Water passes up through this part while a gear housing turns round it. It stands fixed in an aluminium neck. Heights are from the housing's joint face.

- Neck: M50 x 1.5 from -20 to -8; 46 mm sealing bore below -34; floor at -42.75. The thread should stay dry.
- An M8 lock screw with a 5.5 mm point enters at -26. It must set the keyway's angle wherever the thread starts.
- Bearing, 50 mm bore, pressed on from -2 to 10.
- Wheel and stop ring, 52 mm bore, 6 mm key, from 10 to 37.
- Nut M52 x 1.5 from 37 to 45, clamping with 17 kN.
- Second bearing, 50 mm, sliding, from 45 to 52. Lip seal, 50 mm, from 66 to 74. A pipe begins at 77.
- Flow 350 L/min; 12 bar.
- A 350 N side load acts 257 mm up.
- 1,200 pieces a year.

The part meets water inside and a rubbing seal outside, so it is 304 stainless: turned, milled for two slots, and ground where bearings and seal sit.

The bore is 38.1 mm, which passes 350 L/min at 5.1 m/s. The worst section is the root of the M50 thread. The clamp gives 17 kN/680 mm² = 25 MPa and the side load 93 N m/6,670 mm³ = 14 MPa, well below the steel's 200.

The lock screw's slot is 5.6 mm wide, and its length allows 1.7 mm of travel along the axis. That is more than one pitch. The spindle is screwed to the floor and backed off by less than a turn, and the slot always comes into reach.

An O-ring groove at the wet end, from -39.5 to -36.8, keeps water from thread and screw. The lower journal is 50.01 mm for a press fit, the upper one 49.98 mm so that its bearing slides. The top ends at 76 as drawn. On the floor the spindle sits 0.75 mm lower, and backed off by nearly a turn 0.75 mm higher, so the gap to the pipe is 0.25 to 1.75 mm and never closes.

The part in OpenSCAD (millimetres):

```openscad
// Spindle.

$fn = 192;

THRUST_Z = -2;
WHEEL_Z = 10;
GUIDE_Z = 45;
HUB_BORE_R = 26;
KEY_W = 6;
KEY_LENGTH = 22;
KEY_Z = 23.5;
KEY_FLOOR = 23.5;
LOCK_Z = -26;
DOG_SLOT_W = 5.6;
DOG_FLOOR = 21.3;
// M50 x 1.5 in the neck and M52 x 1.5 in the nut
SPINDLE_THREAD = 50;
NUT_THREAD = 52;
FINE_PITCH = 1.5;
DOG_SLOT_TRAVEL = FINE_PITCH + 0.2;
SPINDLE_END = -42;
SPINDLE_TOP = 76;
THREAD_END = -20;
NECK_SEAL_R = 23;
SPINDLE_THREADS = [[SPINDLE_THREAD, THREAD_END + 0.5], [NUT_THREAD, GUIDE_Z - 0.8]];  // size, tip
SPINDLE_BORE_R = 19.05;
SPINDLE_GROOVE = [NECK_SEAL_R - 1.55, -39.5, -36.8];  // its O-ring keeps the water off thread and lock screw
// k5 in the thrust bearing, g6 in the guide bearing
JOURNAL_R = 25.005;
SEAL_LAND_R = 24.99;
HUB_SEAT_R = HUB_BORE_R - 0.03;

SPINDLE_LOWER = [
    [22.2, SPINDLE_END],
    [NECK_SEAL_R - 0.05, SPINDLE_END + 1.2],
    [NECK_SEAL_R - 0.05, -32],
    [23.9, -31],
    [23.9, SPINDLE_THREADS[0][1]],
    [SPINDLE_THREAD / 2 - 0.02, SPINDLE_THREADS[0][1] + 1.1],
    [SPINDLE_THREAD / 2 - 0.02, THRUST_Z - 1],
    [JOURNAL_R, THRUST_Z - 0.5],
    [JOURNAL_R, WHEEL_Z + 1],
    [25.6, WHEEL_Z + 1],
    [HUB_SEAT_R, WHEEL_Z + 1.4]
];
SPINDLE_UPPER = [
    [HUB_SEAT_R, SPINDLE_THREADS[1][1] - 1],
    [SEAL_LAND_R, SPINDLE_THREADS[1][1]],
    [SEAL_LAND_R, SPINDLE_TOP - 1.5],
    [24.3, SPINDLE_TOP]
];
bore = [
    [SPINDLE_BORE_R + 1, SPINDLE_TOP],
    [SPINDLE_BORE_R, SPINDLE_TOP - 1],
    [SPINDLE_BORE_R, SPINDLE_END + 1],
    [SPINDLE_BORE_R + 1, SPINDLE_END]
];

function band(inner, outer, low, high) =
    [[inner, low], [outer, low], [outer, high], [inner, high]];

// A slot along the spindle, cut outward from its floor on the +x side.
module axial_slot(floor_r, z, travel, width, depth = 5) {
    translate([floor_r, 0, z])
        rotate([0, 90, 0])
            linear_extrude(depth)
                hull()
                    for (x = [-travel / 2, travel / 2])
                        translate([x, 0]) circle(d = width);
}

module spindle() {
    difference() {
        rotate_extrude()
            polygon(concat(SPINDLE_LOWER, SPINDLE_UPPER, bore));
        rotate_extrude()
            polygon(band(SPINDLE_GROOVE[0], 26, SPINDLE_GROOVE[1], SPINDLE_GROOVE[2]));
        axial_slot(KEY_FLOOR, KEY_Z, KEY_LENGTH - KEY_W, KEY_W);
        axial_slot(DOG_FLOOR, LOCK_Z, DOG_SLOT_TRAVEL, DOG_SLOT_W);
    }
}

spindle();
```
